- Joins the piston of a 20 mm air cylinder to the tool plate in front.
- Datum: the plate's flat seat. An M5 screw comes through the plate and reaches 7.4 mm into the rod.
- The piston's front face lies 73.3 mm behind the seat. Its hole is 7 mm, 13.2 mm long, with a 45° chamfer of 0.3 mm at the near end and a 45° countersink 1 mm deep at the far end. The joint must be airtight.
- In between, the rod slides in a 10 mm bore and a 10 mm lip seal. With the plate in, the seal starts 12.2 mm behind the seat; in assembly the seal is pushed on over the front end.
- While the screw is tightened to 4 N m, the rod must be held from turning, in the 8 mm gap behind the plate.
- Steady push 314 N; shock 1.2 kN, in tension when the plate stops out and in compression when it stops in.
- Needed: 20,000 a year.

A lip seal wants a smooth surface that doesn't rust, so the rod is 304 stainless, turned from bright bar and ground centreless to 9.95 mm.

At the rear it steps down to a 7.05 mm spigot. The 0.05 mm press fit in the piston is also the air seal. The shoulder takes the push: the shock of 1.2 kN on the 32 mm² between 9.95 mm and the chamfer's 7.6 mm is about 37 MPa. The end is riveted over into the countersink to take the pull: 1.2 kN on π × 7.05 × 1 = 22 mm² is about 55 MPa.

The front has an M5 thread 10 mm deep. Two milled flats, 8 mm across and 5 mm long, take a spanner in the gap behind the plate. They run out in a 30° ramp, not a square step, so the seal can climb over them in assembly without being cut. They end well short of where the seal sits with the plate in.

The model, in build123d:

```python
"""Piston rod. As riveted over; with a tail, as it comes off the grinder."""

import math
from build123d import *

BODY_L = 87
M5 = (5, 0.8, 4.2)
POINT = 140
BREAK = 0.3
LEAD_IN = 30
RING_EDGE = 1.5
RING_T = 1
PLATE_GAP = 8
MOUTH = 0.2
ROD_SPOT = 0.2
COVER_T = 4.8
ROD = 10
PISTON_L = 10
HUB_HEAD = 0.7
HUB_NECK = 0.9
BUMPER_T = 3
SPIGOT, SPIGOT_PRESS, SPIGOT_R, RIVET_H = 7, 0.05, 0.2, 1  # the press fit is also the seal between piston and rod
HUB_L = HUB_HEAD + HUB_NECK
PISTON_ALL = PISTON_L + 2 * HUB_L
COLLAR_Y = RING_EDGE + RING_T
COVER_Y = BODY_L - COLLAR_Y - COVER_T
PISTON_Y = COVER_Y - BUMPER_T - PISTON_L - HUB_L
ROD_D, ROD_L = ROD - 0.05, PISTON_Y + PLATE_GAP + ROD_SPOT
ROD_THREAD, ROD_DRILL, ROD_LEAD = 10, 12.5, 1
ROD_FLATS, ROD_FLATS_L = 8, 5  # a spanner behind the plate holds the rod against the centre bolt
DOWN = (Align.CENTER, Align.CENTER, Align.MAX)
SLOPE = math.tan(math.radians(LEAD_IN))


def point_length(d, angle=POINT):
    return d / 2 / math.tan(math.radians(angle / 2))


def sink(d, depth, start=0):
    """A flat-bottomed hole, or a groove from start to depth, under each location."""
    with Locations((0, 0, -start)):
        Cylinder(d / 2, depth - start, align=DOWN, mode=Mode.SUBTRACT)


def drill(d, depth, angle=POINT):
    """A blind hole that ends in the drill's point."""
    sink(d, depth)
    with Locations((0, 0, -depth)):
        Cone(0, d / 2, point_length(d, angle), align=DOWN, mode=Mode.SUBTRACT)


def mouth(d, deep, start=0, slope=1):
    """The chamfer that leads into a hole of diameter d."""
    with Locations((0, 0, -start)):
        Cone(d / 2, d / 2 + deep * slope, deep, align=DOWN, mode=Mode.SUBTRACT)


tail = 0

r, spigot, end = ROD_D / 2, (SPIGOT + SPIGOT_PRESS) / 2, ROD_L + PISTON_ALL
tip = [(spigot, end + tail - BREAK), (spigot - BREAK, end + tail), (0, end + tail)] if tail else [(spigot, end - RIVET_H), (spigot + RIVET_H, end), (0, end)]
with BuildPart() as rod:
    with BuildSketch(Plane.XZ):
        Polygon((0, 0), (r - ROD_LEAD * SLOPE, 0), (r, ROD_LEAD), (r, ROD_L), (spigot, ROD_L), *tip, align=None)
        fillet(vertices().sort_by_distance((spigot, ROD_L))[0], SPIGOT_R)
    revolve()
    with Locations(Plane.YX):
        sink(M5[0], ROD_THREAD)
        drill(M5[2], ROD_DRILL)
        mouth(M5[0], MOUTH)
    with BuildSketch(Plane.XZ):  # the flats run out in a ramp, over which the rod seal climbs
        flat = ROD_FLATS / 2
        Polygon((flat, 0), (ROD, 0), (ROD, ROD_FLATS_L + (ROD - flat) / SLOPE), (flat, ROD_FLATS_L), align=None)
        mirror(about=Plane.YZ)
    extrude(amount=ROD, both=True, mode=Mode.SUBTRACT)

result = rod.part
```
